The lift mechanism of a bench instrument needs an outer wall. Take the lift axis at the top of the base plate as datum. The wall stands on the base under a lid at z = 193. Four 15 mm square pillars stand inside at (±56, -40) and (±56, 111); the rear two have M3 threads in their back faces at z = 25 and 130. A skirt hangs from the lid down to z = 150, with its inside at a radius of 90.5 mm in front and at y = 122.5 behind, and spills run down between skirt and wall. A motor inside reaches y = 110. Fitters must get at the inside from the rear, where a flat panel of 132 x 149 mm goes on with the same four screws. Cables with a 20 mm grommet for 1.5 mm sheet leave to the left at y = 70, z = 70. 150 a year, wiped with ethanol.

A single band of 1.5 mm DC01 steel, cut flat and then bent, makes the whole wall, and powder coating protects it from spills and ethanol.

In front it is rolled to an 88 mm outer radius, which leaves 2.5 mm inside the skirt for liquid to run down. Straight sides lead back to corners of 14 mm inner radius and a flat end at y = 120, whose inner face lies against the rear pillars.

I don't weld the seam. The ends stop 97 mm apart, and that gap is the service opening. On each side 24 mm of flat remains, with two 3.4 mm holes for the screws that also hold the panel.

The band is 192.5 mm high, half a millimetre less than the pillars, so the lid rests on them and not on sheet metal. A 20 mm hole in the left side takes the grommet.

The part in CadQuery (millimetres):

```python
"""Module case."""

import cadquery as cq

CLEAR = {3: 3.4, 4: 4.5, 5: 5.5, 6: 6.6, 8: 9}
STATION = (72, -50)  # the lift axis, from the middle of the base plate
SHEET = 1.5
LEAD_D, LEAD_Y, LEAD_Z = 20, 20, 70  # cable hole; LEAD_Y too is from the middle of the base plate
CASE_R = 88
CASE_END = 120
CASE_CORNER = 15.5
CASE_SEAM = 97
PILLAR = 15
PILLAR_H = 193
CASE_H = PILLAR_H - 0.5
PILLARS = [(x, y) for y in (-40, CASE_END - SHEET - PILLAR / 2) for x in (-56, 56)]
CASE_SCREW_ZS = (25, 130)

CASE_SCREWS = [(x, z) for x, _ in PILLARS[2:] for z in CASE_SCREW_ZS]


def case_block(r):
    """A solid block round the module, with one round end and one flat end."""
    corner, end = CASE_CORNER + r - CASE_R, CASE_END + r - CASE_R
    return (
        cq.Workplane("XY")
        .moveTo(-r, 0)
        .threePointArc((0, -r), (r, 0))
        .lineTo(r, end)
        .lineTo(-r, end)
        .close()
        .extrude(CASE_H)
        .edges("|Z")
        .edges(">Y")
        .fillet(corner)
    )


# the seam is in the middle of the flat end
seam = cq.Workplane("XY").center(0, CASE_END).rect(CASE_SEAM, 4 * SHEET).extrude(CASE_H)
screw_holes = (
    cq.Workplane("XZ", origin=(0, CASE_END, 0))
    .pushPoints(CASE_SCREWS)
    .circle(CLEAR[3] / 2)
    .extrude(2 * SHEET)
)
lead_hole = (
    cq.Workplane("YZ", origin=(-CASE_R, 0, 0))
    .center(LEAD_Y - STATION[1], LEAD_Z)
    .circle(LEAD_D / 2)
    .extrude(2 * SHEET)
)

case = (
    case_block(CASE_R)
    .cut(case_block(CASE_R - SHEET))
    .cut(seam)
    .cut(screw_holes)
    .cut(lead_hole)
)

result = case
```
